Needed 120,000 times a year, this plate closes either end of a radiant heater's body, turned half round about y for the other end. It holds two heating elements and screens a plastic panel from them. Datum: the body's centre and the plate's inner face. The body is 0.8 mm steel sheet: a grille, 336.2 mm in inside radius about y −263 and 258.4 mm wide inside, reaches round the plate's front and sides; a rear shell, whose outside slopes from x ±129, y −5 to x ±55, y −50, ends at the plate's inner face. Ceramic spigots, 14 by 11 mm with flats, pass at x ±44.5, y 3 and must not turn. Reflector tabs, 8 by 0.5 mm, pass at x ±98, y 19 (inclined 50°) and x ±11, y −14 (28°); at one end of the heater they are bent over the plate, with 0.5 mm inside radius, and at the other they stay straight and slide as the hot reflector grows. M4 screws enter from the front on a 336 mm radius about y −263, at ±12°, 6.5 mm outboard; others enter from behind at x ±30, y −49, 8 mm inboard. Plastic bosses at x ±19, y −72 take 3.5 mm screws. Wires pass in 12 mm grommets at x ±98, y −4; an M4 earth screw sits at x −60, y −32. Carrying puts up to 100 N here.

The plate must stay bright beside the elements and give bare metal for earthing, so I choose stainless 430, 1 mm, which needs no coating. A progressive die makes it at this number.

The M4 screws come from front and back, across the sheet, so the plate grows flanges 16 mm wide: two folded outward at the front, two inward at the back. Each has a drawn, tapped collar; with the sheet it holds three turns. Relief cuts 1.5 mm wide free the bends.

The spigot holes are obround, 14.6 by 11.6 mm, which lets the ceramic float and rock up to 12° each way, but not turn round. The tab slots are 10 by 1.2 mm, loose enough to slide over. A lobe runs down past the rear flanges to carry the two boss screws. All tab slots and element holes are symmetrical about the middle, so one shape fits both ends.

CAD program (FreeCAD, mm):

```python
"""End plate. One shape for both ends. Two flanges fold outward under the panel's rim. Two fold inward under the rear shell, beside
the lobe that holds the leg."""

from math import cos, radians, sin, tan
import FreeCAD as App
import Part
from FreeCAD import Vector

T, BEND_R = 0.8, 1  # steel sheet, inside radius of folds
FACE_R = 337
FACE_Y = 74
ARC_Y = FACE_Y - FACE_R
SIDE = 130
CORNER_R = 22
KNEE_Y = -5
BACK_X = 55
BACK_Y = -50
PLATE_T = 1
THREAD_D = 4
CLEAR_D = 4.5
COLLAR_H = {T: 1, PLATE_T: 1.1}  # tapped: sheet and collar hold 2.5 and 3 turns
RIM_SCREW_ANGLE, FLANGE_HOLE = 12, 6.5
FLANGE_W, FLANGE_H, RELIEF_W, RELIEF_L = 16, 12, 1.5, 3
BACK_FLANGE_X, BACK_FLANGE_H, BACK_FLANGE_HOLE, WINDOW_L = (-30, 30), 15, 9, 18
PLATE_X, PLATE_R, PLATE_ANGLE = SIDE - T - 0.4, FACE_R - T - 0.1, 18.75
LOBE = ((25, -66), (25, -80))  # the plate's rear lobe, inside the leg
LOBE_HOLES = ((-19, -72), (19, -72))  # a 40 mm driver passes the back of the shell
WIRE_HOLE, WIRE_HOLE_D = (98, -4), 12
EARTH = (-60, -32)  # the earth stud in the right plate
RIDGE_Y, TROUGH, MOUTH, LIP = -8, (52, -36), (117, 42), (122, 38)
TABS = ((1, 30), (2, 47), (3, 12), (4, 71.5))  # flank and distance along it
TAB_R = 0.5
TAB_SLOT = 1.2
TAB_SLOT_L = 10
TUBES = ((-44.5, 3), (44.5, 3))
SPIGOT = (14, 11)
SPIGOT_PLAY = 0.6


def on_arc(r, angle):
    """A point at radius r about the centre of the grille's curve, angle degrees up from its crown."""
    return Vector(r * sin(radians(angle)), ARC_Y + r * cos(radians(angle)), 0)


def both_ways(half):
    """A path (x, y) from its right half; a point at x = 0 stands once."""
    return [(-x, y) for x, y in half[::-1] if x] + list(half)


def on_side(path, i, along, out=0):
    """The placement of a slot on side i of a path: x along it, moved out into the metal."""
    start, end = Vector(*path[i], 0), Vector(*path[i + 1], 0)
    way = (end - start).normalize()
    up = Vector(0, 0, 1)
    return App.Placement(start + way * along + up.cross(way) * out, App.Rotation(Vector(1, 0, 0), way))


REFLECTOR = both_ways([(0, RIDGE_Y), TROUGH, MOUTH, LIP])

PLATE_APEX_Y = ARC_Y + PLATE_R / cos(radians(PLATE_ANGLE))
PLATE = [(PLATE_X, PLATE_APEX_Y - PLATE_X * tan(radians(PLATE_ANGLE))),
         (PLATE_X, KNEE_Y), (BACK_X, BACK_Y), *LOBE]
FRONT_FLANGES = [App.Placement(on_arc(PLATE_R, a), App.Rotation(Vector(0, 0, 1), -a))
                 for a in (-RIM_SCREW_ANGLE, RIM_SCREW_ANGLE)]
BACK_FLANGES = [App.Placement(Vector(x, BACK_Y + T + PLATE_T, 0), App.Rotation()) for x in BACK_FLANGE_X]
TAB_SLOTS = [on_side(REFLECTOR, *at, TAB_SLOT / 2 - TAB_R) for at in TABS]
WIRE_HOLES = (WIRE_HOLE, (-WIRE_HOLE[0], WIRE_HOLE[1]))


def flange(height, screw, way):
    """A folded flange with a tapped collar, drawn up from the sheet's underside at the point screw, along way."""
    r = BEND_R + PLATE_T
    collar_l = PLATE_T + COLLAR_H[PLATE_T]
    mid = sin(radians(45))
    p = [Vector(-FLANGE_W / 2, y, z) for y, z in (
        (-RELIEF_L, 0),
        (-r, 0),
        (-r + r * mid, r - r * mid),
        (0, r),
        (0, height),
        (-PLATE_T, height),
        (-PLATE_T, r),
        (-r + BEND_R * mid, r - BEND_R * mid),
        (-r, PLATE_T),
        (-RELIEF_L, PLATE_T),
    )]
    outline = Part.Wire([
        Part.Arc(p[1], p[2], p[3]).toShape(),
        *Part.makePolygon(p[3:7]).Edges,
        Part.Arc(p[6], p[7], p[8]).toShape(),
        *Part.makePolygon([p[8], p[9], p[0], p[1]]).Edges,
    ])
    sheet = Part.Face(outline).extrude(Vector(FLANGE_W, 0, 0))
    collar = Part.makeCylinder((THREAD_D + PLATE_T) / 2, collar_l, screw, way)
    thread = Part.makeCylinder(THREAD_D / 2, collar_l, screw, way)
    return sheet.fuse(collar).cut(thread)


def slot(length, width):
    """A cutter as thick as the plate, with round ends, centred on the origin and long in x."""
    x, r = (length - width) / 2, width / 2
    a, b, c, d = Vector(-x, -r, 0), Vector(x, -r, 0), Vector(x, r, 0), Vector(-x, r, 0)
    outline = Part.Wire([
        Part.LineSegment(a, b).toShape(),
        Part.Arc(b, Vector(x + r, 0, 0), c).toShape(),
        Part.LineSegment(c, d).toShape(),
        Part.Arc(d, Vector(-x - r, 0, 0), a).toShape(),
    ])
    return Part.Face(outline).extrude(Vector(0, 0, PLATE_T))


def fillet_corners(plate, radius, chosen):
    """Round the plate's upright edges whose centre is chosen."""
    edges = [e for e in plate.Edges
             if abs(e.Vertexes[0].Z - e.Vertexes[-1].Z) > PLATE_T / 2 and chosen(e.CenterOfMass)]
    return plate.makeFillet(radius, edges)


front = flange(FLANGE_H, Vector(0, 0, FLANGE_HOLE), Vector(0, -1, 0))
back = flange(BACK_FLANGE_H, Vector(0, -PLATE_T, BACK_FLANGE_HOLE), Vector(0, 1, 0))
back = back.mirror(Vector(0, 0, PLATE_T / 2), Vector(0, 0, 1))

left, right = on_arc(PLATE_R, -PLATE_ANGLE), on_arc(PLATE_R, PLATE_ANGLE)
corners = [Vector(x, y, 0) for x, y in PLATE + [(-x, y) for x, y in PLATE[::-1]]]
outline = Part.Wire([
    Part.Arc(left, on_arc(PLATE_R, 0), right).toShape(),
    *Part.makePolygon([right, *corners, left]).Edges,
])
plate = Part.Face(outline).extrude(Vector(0, 0, PLATE_T))
# front corners, then knees and back corners, then the lobe
plate = fillet_corners(plate, CORNER_R + 2, lambda c: c.y > 0 and abs(c.x) > PLATE_X - 1)
plate = fillet_corners(plate, 2, lambda c: BACK_Y - 1 < c.y < 0)
plate = fillet_corners(plate, 5, lambda c: c.y < LOBE[0][1] + 1)

for x, y in TUBES:
    plate = plate.cut(slot(SPIGOT[0] + SPIGOT_PLAY, SPIGOT[1] + SPIGOT_PLAY).translated(Vector(x, y, 0)))
for x, y in WIRE_HOLES:
    plate = plate.cut(Part.makeCylinder(WIRE_HOLE_D / 2, PLATE_T, Vector(x, y, 0)))
for x, y in (*LOBE_HOLES, EARTH):
    plate = plate.cut(Part.makeCylinder(CLEAR_D / 2, PLATE_T, Vector(x, y, 0)))
for at in TAB_SLOTS:
    tab_slot = slot(TAB_SLOT_L, TAB_SLOT)
    tab_slot.Placement = at
    plate = plate.cut(tab_slot)

window_w = FLANGE_W + 2 * RELIEF_W
window = Part.makeBox(window_w, WINDOW_L, PLATE_T, Vector(-window_w / 2, -RELIEF_L, 0))
for places, part in ((FRONT_FLANGES, front), (BACK_FLANGES, back)):
    for at in places:
        window.Placement = at
        part.Placement = at
        plate = plate.cut(window).fuse(part)

result = plate.removeSplitter()
Part.show(result)
```
